Two long beams run between a machine's end walls: one carries the workpiece, the other the clamps above it. Each needs an end piece that joins it to the far wall and lets cables through.

All sizes are from the beam's centre line:
- Beam: steel tube, 80 mm wide and 140 mm high, 8 mm wall, joined for good.
- Wall: 12 mm steel with four M10 threads, 87.5 mm to each side and 60 mm up and down. The bolts are M10 x 20, put in from the beam's side.
- Cable opening in the wall: 40 mm, on the centre line.
- Load: 2.7 kN up or down, with 100 N m of twist about the beam.
- Indoors, wood dust.
- 20 a year.

A flat plate welded to the tube's end does the whole job. It is laser cut from mild steel with all its holes in one pass, and painted with the beam.

At 10 mm thick, it leaves 10 mm of an M10 x 20 bolt in the 12 mm wall, a full diameter of thread. The outline is 215 x 160 mm: 20 mm from each bolt's centre to the edge, and 10 mm above and below the tube for the weld. The bolts stand 47.5 mm beside the tube, with room for a socket.

Shear per bolt is 2,700/4 = 675 N, plus 100/(4 x 0.106) = 236 N from the twist, which is small for M10. The bolt holes are 11 mm. The 40 mm centre hole matches the wall's and opens into the tube's hollow. Corners are rounded to 10 mm.

CAD program (CadQuery, mm):

```python
"""Far flange."""

import cadquery as cq

CLEAR = {3: 3.4, 4: 4.5, 5: 5.5, 6: 6.6, 8: 9, 10: 11, 12: 13.5}
flange_w = 215
flange_h = 160
flange_t = 10
flange_r = 10
flange_bolts = (175, 120)

hole_d = CLEAR[10]
cable_d = 40

result = (
    cq.Workplane("XZ")
    .box(flange_w, flange_h, flange_t)
    .edges("|Y")
    .fillet(flange_r)
    .faces("<Y")
    .workplane(centerOption="CenterOfBoundBox")
    .rarray(*flange_bolts, 2, 2)
    .hole(hole_d)
    .faces("<Y")
    .workplane(centerOption="CenterOfBoundBox")
    .hole(cable_d)
)
```
